Two identical beams run across under a mobile lifting machine and carry a fold-out stabiliser leg at each end. 240 are needed a year.

Datum: the machine's middle, at the underside of its keel, 240 mm above the ground.

- The keel is two upright plates, 8 mm thick, with inner faces 60 mm out on each side. Their lower edges are at the datum height.
- Side walls, 168 to 172 mm out, also end at the datum height and rest on the beam.
- Each leg turns on a pivot 255 mm out and 72 mm down. Its bracket is 75.2 mm across its outer faces and ends square, 46 mm inboard of the pivot. Leg and bracket slope down outward by 14°.
- One leg's wheel, 650 mm out, can carry 6.5 kN. Both beams share it.
- Keep at least 80 mm above the ground. Wet and muddy.

The worst section is beside the keel. There 6.5 kN × 0.582 m is 3.8 kN m, or 1.9 kN m for each beam. An 8 mm plate on edge, 75 mm deep, has a section modulus of 7,500 mm³ and sees 252 MPa. In S355 that leaves a factor of 1.4. At 60 mm depth it would reach 394 MPa and yield.

I laser-cut each beam in one piece from side to side, so the leg's moment crosses the machine without a joint. Lugs 20 mm high stand on both sides of each keel plate. They locate the beam and give the welds length. The slots between them are 8.6 mm wide for 8 mm plates, which gives 0.3 mm a side. At 8.0 mm they would have no play, and rolled plate can be 0.3 mm over.

The ends are jaws set at the leg's 14° slope. They open 75.8 mm, which gives the bracket 0.3 mm a side, and their prongs lap it by 24 mm, so the bracket is held by shape before it is welded. The lowest point of the prongs stays about 120 mm above the ground.

The part in CadQuery (millimetres):

```python
"""Leg beam. Runs across under the keel; its jaws take the leg plates."""

import math
import cadquery as cq

FRAME_Y, FRAME_T = 60, 8
FRAME_OUT = FRAME_Y + FRAME_T
FLOOR_Z = 240
SIDE_Y = 172
LEG_AT = (-235, 255, 168)
LEG_LEAN = 14
LEG_GAP = 51.2
LEG_PLATE_T = 12
LEG_PLATE = 46
LEG_BEAM_T = 8
LEG_BEAM_H = 75  # under the keel
LEG_JAW_PLAY = 0.3
KEEL_PLAY = 0.3  # a side: the keel plates in the slots between the lugs


def sin(a):
    return math.sin(math.radians(a))


def cos(a):
    return math.cos(math.radians(a))


def polar(at, r, angle):
    return at[0] + r * cos(angle), at[1] + r * sin(angle)


jaw, horn = LEG_GAP / 2 + LEG_PLATE_T + LEG_JAW_PLAY, 18


def end(out, up):
    return polar(polar(LEG_AT[1:], out, -LEG_LEAN), up, 90 - LEG_LEAN)


slot_in, slot_out = FRAME_Y - KEEL_PLAY, FRAME_OUT + KEEL_PLAY
heel = end(-LEG_PLATE - 20, -jaw - horn)
belly = (130, FLOOR_Z - LEG_BEAM_H)
half = [
    (0, FLOOR_Z), (36, FLOOR_Z), (42, FLOOR_Z + 20), (slot_in, FLOOR_Z + 20), (slot_in, FLOOR_Z),
    (slot_out, FLOOR_Z), (slot_out, FLOOR_Z + 20), (86, FLOOR_Z + 20), (92, FLOOR_Z),
    (SIDE_Y + 20, FLOOR_Z), end(-LEG_PLATE + 18, jaw + horn), end(-LEG_PLATE + 24, jaw),
    end(-LEG_PLATE, jaw), end(-LEG_PLATE, -jaw), end(-LEG_PLATE + 24, -jaw),
    end(-LEG_PLATE + 18, -jaw - horn), heel, belly, (0, FLOOR_Z - LEG_BEAM_H),
]

beam = (
    cq.Workplane("XY")
    .polyline(half).close()
    .extrude(LEG_BEAM_T)
    .edges(cq.selectors.NearestToPointSelector((*heel, LEG_BEAM_T / 2))).fillet(15)
    .edges(cq.selectors.NearestToPointSelector((*belly, LEG_BEAM_T / 2))).fillet(30)
    .mirror("YZ", union=True)
    .translate((0, -FLOOR_Z, 0))
)

result = beam
```
